The pointer of a motorcycle's speedometer or tachometer presses onto a steel spindle seat 1.02 mm across and 4.3 mm long, whose front end stands 4.3 mm in front of the dial's face. The scale's marks lie between radii of 32.5 and 38.5 mm. At each end of the 260 degree sweep a 2 mm post at radius 29 mm, set 4 degrees beyond the last mark, stands 4.5 mm off the dial and stops the pointer. Two screws hold the dial, 13 mm either side of the spindle; their heads stand up to 2.1 mm off it. The window is 13.5 mm in front of the dial. In the speedometer only a spring of 0.067 N mm per radian holds the reading, so gravity must hardly shift it. Sun and vibration; 40,000 a year.

Gravity settles the shape. The needle alone, in acetal, has a moment of about 3 g mm, or 0.03 N mm. On this spring that would shift the reading by some 25 degrees with the dial upright. A tail 16 mm long, widening to 8.2 mm and 2.5 mm thick, balances it to within about 3%.

The pointer is moulded in orange acetal, which is light and springy enough to grip a seat. It must be a UV-stabilised grade, as plain acetal chalks and turns brittle in the sun. The bore is reamed to 1.0 mm after moulding, for an even press on the 1.02 mm seat.

The needle is 1.5 mm thick and reaches a radius of 37 mm, well into the marks, with a tip 1 mm wide. Round the stop posts' radius it is 2 mm wide with parallel sides, so it meets each post just as it points at the last mark. The hub is 10 mm across, with a 4.2 mm stem that ends 0.3 mm short of the dial's face. The needle and the tail run 3 mm off the dial, which clears its screws' heads by 0.9 mm.

The model, in CadQuery:

```python
"""Pointer, on the spindle's axis. z runs backward, away from the rider; the dial's face is at DIAL_Z."""

import cadquery as cq

DIAL_Z = 18
POINTER_Z = 13.5
POINTER_T = 1.5
POINTER_BORE = 1

POINTER_W = 2
STOP_R = 29
TAIL = (16, 4.1)
reamed = True

w = POINTER_W / 2
needle = (
    cq.Workplane("XY", origin=(0, 0, POINTER_Z))
    .polyline([
        (0, -2), (STOP_R - 4, -w), (STOP_R + 3, -w), (37, -0.5),
        (37, 0.5), (STOP_R + 3, w), (STOP_R - 4, w), (0, 2),
    ])
    .close()
    .extrude(POINTER_T)
)

# balances the needle
tail = (
    cq.Workplane("XY", origin=(0, 0, POINTER_Z - 1))
    .polyline([(-TAIL[0], -TAIL[1]), (0, -2.5), (0, 2.5), (-TAIL[0], TAIL[1])])
    .close()
    .extrude(POINTER_T + 1)
    .edges("|Z and <X")
    .fillet(1)
)

hub = (
    cq.Workplane("XY", origin=(0, 0, POINTER_Z - 1))
    .circle(10 / 2)
    .extrude(POINTER_T + 1)
    .faces(">Z")
    .workplane()
    .circle(4.2 / 2)
    .extrude(DIAL_Z - 0.3 - (POINTER_Z + POINTER_T))
)

p = needle.union(tail).union(hub)
if reamed:
    p = p.faces(">Z").workplane().hole(POINTER_BORE)

result = p
```
